An emergency-stop box has to stand on the front wall of a vehicle's axle box, above a 50 mm assembly hole that this same part must close against rain. From the hole's centre, the wall offers two M6 threads 32 mm to each side and 10 mm down, and passes two cables 8 mm to each side and 31 mm up, in 9 mm holes; the wall's flat part ends about 38 mm up, and the axle box's top lies 58 mm up. The stop box is 72 mm wide, reaches from 0 to 87 mm up and takes two screws of 3.9 mm, 29 mm to each side and 78 mm up, while neighbouring brackets begin 58 mm from the centre. Someone may pull the box forward with 250 N, and 40 are needed a year.

One flat plate can be both cover and post, so I cut it from 6 mm S235 by laser and powder-coat it. There is nothing to fold.

It reaches 30 mm below the hole's centre, which leaves a 5 mm sealing land under the hole. The plate goes on with sealing compound, for two screws alone don't press it tight all round. The lower part is 84 mm wide, to put 6.7 mm of metal outside the M6 clearance holes. Above them it narrows to 72 mm, flush with the stop box, and ends level with its top.

A pull of 250 N at the top gives 24 Nm at the M6 holes. The 71 mm of width left there sees 57 MPa, which S235 carries easily. The cable holes are 9 mm, in line with those in the wall, so one bush can line both. The box's screws go in from behind, above the axle box's top.

The model, in CadQuery:

```python
"""Stop post. The origin is the assembly hole's centre on the wall's face; y points up and z forward, away from the wall."""

import cadquery as cq

PLATE = 6
CLEAR = {3: 3.4, 4: 4.5, 5: 5.5, 6: 6.6, 8: 9}  # ISO 273 medium
GROMMET_D = 9
PIVOT_Z = 180
STOP_W = 72
STOP_Z0 = 205
STOP_Z1 = 267
SIDES = (-1, 1)


def both_hands(half):
    """An outline from its half at +x."""
    return [*half, *[(-x, y) for x, y in reversed(half)]]


STOP_BOLTS, STOP_WIRES = [(s * 32, -10) for s in SIDES], [(s * 8, 31) for s in SIDES]
STOP_SCREWS = [(s * (STOP_W / 2 - 7), 22) for s in SIDES]

low, high, rise = -30, STOP_Z1 - PIVOT_Z, (STOP_Z0 + STOP_Z1) / 2 - PIVOT_Z
post = (
    cq.Workplane("XY")
    .polyline(both_hands([(42, low), (42, 12), (STOP_W / 2, 24), (STOP_W / 2, high)]))
    .close()
    .extrude(PLATE)
    .faces(">Z")
    .workplane(origin=(0, 0, PLATE))
    .pushPoints(STOP_BOLTS)
    .hole(CLEAR[6])
    .pushPoints([(x, y + rise) for x, y in STOP_SCREWS])
    .hole(CLEAR[4])
    .pushPoints(STOP_WIRES)
    .hole(GROMMET_D)
)

result = post
```
